All cables of an underwater vehicle plug into one box, through its lid. Positions are (x, y) in mm from the lid's middle.

- Box: 144 x 232 outside, 112 x 200 inside. O-ring 12 in from the edge. M4 threads at (±67, ±36), (±64, ±108), (0, ±111).
- Thirteen small sockets: x = 44 at y = -90 to 90 by 36; x = -44 likewise, without -18, turned 180°; (0, 46), turned -60°; (0, 86), turned -120°. Shank 12; M4 screws 14 either side; coding peg 2 x 6, at (12, -7) for the five thrusters, which plug in at (44, -18), (±44, 90), (-44, -90) and (0, 46), and at (12, 7) for the rest.
- Two large sockets: (0, -75); (0, -18), turned 180°. Shank 32; M4 screws at (±18, ±18); peg at (20.5, 4) on the first and (20.5, -4) on the second.
- Sockets reach 16 below their flanges; their pins plug into a circuit board.
- Board: six M3 pillars at (±28, 0 and ±72).
- Earth screw inside, M4, at (-46, -18).
- Test plug: M10, at (0, 17).
- 3.0 MPa outside; 40 a year.

Pressure and socket length both point to a thick flat plate. It is milled from 6061-T6, 16 mm thick, so the sockets' pins reach the board.

As a solid plate supported round the 112 x 200 mm room, it would see about 0.57 x 3.0 x (112 / 16)² = 84 MPa. The two large socket holes are 57 mm apart and leave only 25 mm of metal between them, which raises the nominal stress there to about 190 MPa. It is worse between the large socket at (0, -18) and the test plug: their holes are 35 mm apart and leave 14 mm, so the stress is about 84 x 35 / 14 = 210 MPa. Yield is about 275, so the lid holds on paper but needs a pressure test.

Only the sockets and the test plug go right through, each with its own O-ring. Every other hole inside the seal is blind: 10.5 mm for socket screws, 6.5 mm for pegs, 8 mm for pillars and 9.5 mm for the earth screw. The peg holes lie to one side or the other, so a socket of the wrong coding will not seat. Ten clearance holes for the lid's screws lie outside the seal.

CAD program (build123d, mm):

```python
"""Junction lid."""

from math import cos, radians, sin
from build123d import *

def pitch_circle(radius, count, start=0):
    return [(radius * cos(radians(start + k * 360 / count)), radius * sin(radians(start + k * 360 / count))) for k in range(count)]


def four(x, y):
    return [(x, y), (-x, y), (-x, -y), (x, -y)]


def oblong(x0, x1, y0, y1, radius):
    return [(x0, y0, radius), (x1, y0, radius), (x1, y1, radius), (x0, y1, radius)]


CLEAR = {3: 3.4, 4: 4.5, 5: 5.5, 6: 6.6, 8: 9, 10: 11}  # ISO 273 medium
SUNK_HEAD = 2.24  # ISO 10642: head over thread
TEST_PORT = 10  # the thread through which a housing is vacuum-tested
TETHER_Y = 271
BOX_Y = 346
BOX_X = 72
BOX_HALF = 116
LID_T = 16
LID_SCREWS = [*four(67, 36), *four(64, 108), (0, 111), (0, -111)]
BOX_STANDOFFS = [(x, y) for x in (-28, 28) for y in (-72, 0, 72)]
BOX_TEST = (0, 17)
PORT_X, PORT_Y = 44, [36 * k - 90 for k in range(6)]  # 17 mm for fingers between the locking sleeves
BOX_EARTH = (-46, PORT_Y[2])
SMALL_SOCKET = dict(shank=12, flange=(19, 10), body=12, screws=((-14, 0), (14, 0)), peg=(12, 7), pin=1, tails=tuple(pitch_circle(4, 6, 150)))
LARGE_SOCKET = dict(shank=32, flange=(23, 23), body=30, screws=tuple(four(18, 18)), peg=(20.5, 4), pin=2,
                    tails=(*[spot for k, spot in enumerate(pitch_circle(12, 12, 75)) if k not in (2, 11)], (0, 0), (-3, -5.5), (3, -5.5)))
SOCKET_PLAY = 0.2
PEG_D = 2
PEG_L = 6
CODE_N = 1
CODE_W = -1
PORTS = {  # x, y, heading; the converter's lead leaves through the gap in the starboard row
    **{user: (PORT_X, y, 0) for user, y in zip(("navigation pod", "sonar", "bow port thruster", "port lamp", "tilt drive", "stern port thruster"), PORT_Y)},
    "probe": (0, 86, -120),
    **{user: (-PORT_X, y, 180) for user, y in zip(("bow starboard thruster", "starboard lamp", None, "spot lamp", "camera", "stern starboard thruster"), PORT_Y) if user},
    "vertical thruster": (0, 46, -60),
}
THRUSTER_USERS, DEVICE_USERS = [user for user in PORTS if "thruster" in user], [user for user in PORTS if "thruster" not in user]  # 48 V, coded W; 24 V, coded N
TETHER_PORT, CONVERTER_PORT = (0, TETHER_Y - BOX_Y, 0), (0, PORT_Y[2], 180)
SOCKETS = [*[(PORTS[user], SMALL_SOCKET, CODE_N) for user in DEVICE_USERS], *[(PORTS[user], SMALL_SOCKET, CODE_W) for user in THRUSTER_USERS],
           (TETHER_PORT, LARGE_SOCKET, CODE_N), (CONVERTER_PORT, LARGE_SOCKET, CODE_W)]
CUT = Mode.SUBTRACT
BELOW = (Align.CENTER, Align.CENTER, Align.MAX)
UP = (0, 0, 1)
DOWN = (0, 0, -1)


def on(point, normal=UP):
    """A place at a point of a face, with z along the face's normal."""
    return Location(Plane(origin=point, z_dir=normal))


def level(spots, z, normal=UP):
    """Places at (x, y) spots of a level face."""
    return [on((x, y, z), normal) for x, y in spots]


def outline(corners, plane=Plane.XY):
    """A sketch through corners (u, v). A third number rounds that corner, or chamfers it if negative."""
    area = sum(a[0] * b[1] - b[0] * a[1] for a, b in zip(corners, [*corners[1:], corners[0]]))
    with BuildSketch(plane) as sketch:
        Polygon(*[c[:2] for c in (corners if area > 0 else corners[::-1])], align=None)
        for u, v, size in (c for c in corners if len(c) > 2 and c[2]):
            corner = sketch.vertices().sort_by_distance((u, v, 0))[0]
            if size > 0:
                fillet(corner, size)
            else:
                chamfer(corner, -size)
    return sketch.sketch


def slab(corners, z0, z1, mode=Mode.ADD, plane=Plane.XY):
    """Feature: extrudes an outline from z0 to z1 along its plane's normal."""
    extrude(outline(corners, plane.offset(z0)), z1 - z0, dir=plane.z_dir, mode=mode)


def holes(places, diameter, depth, counterbore=None, sunk_for=None):
    """Feature: holes into the faces at these places, with a counterbore (diameter, depth) or the countersink of a screw size."""
    with Locations(*places):
        Cylinder(diameter / 2, depth, align=BELOW, mode=CUT)
        if counterbore:
            Cylinder(counterbore[0] / 2, counterbore[1], align=BELOW, mode=CUT)
        if sunk_for:
            rim = SUNK_HEAD * sunk_for / 2
            Cone(diameter / 2, rim, rim - diameter / 2, align=BELOW, mode=CUT)


def box_plan(inset):
    return oblong(inset - BOX_X, BOX_X - inset, inset - BOX_HALF, BOX_HALF - inset, 26 - inset if inset else 10)


def port_place(port, z=0):
    """The place of a socket, with x toward its master keyway and along the plug's lead."""
    x, y, heading = port
    return Pos(x, y, z) * Rot(0, 0, heading)


def socket_spots(what, z):
    """The places of all sockets' screws or tails."""
    return [port_place(port, z) * Pos(*spot) for port, size, _ in SOCKETS for spot in size[what]]


with BuildPart() as lid:
    slab(box_plan(0), 0, LID_T)
    holes(level(LID_SCREWS, LID_T), CLEAR[4], LID_T)
    for port, size, code in SOCKETS:
        holes([port_place(port, LID_T)], size["shank"] + SOCKET_PLAY, LID_T)
        holes([port_place(port, LID_T) * Pos(size["peg"][0], code * size["peg"][1])], PEG_D + 0.1, PEG_L + 0.5)
    holes(socket_spots("screws", LID_T), 4, 10.5)
    holes(level([BOX_TEST], LID_T), TEST_PORT, LID_T)
    holes(level(BOX_STANDOFFS, 0, DOWN), 3, 8)
    holes(level([BOX_EARTH], 0, DOWN), 4, 9.5)

result = lid.part
```
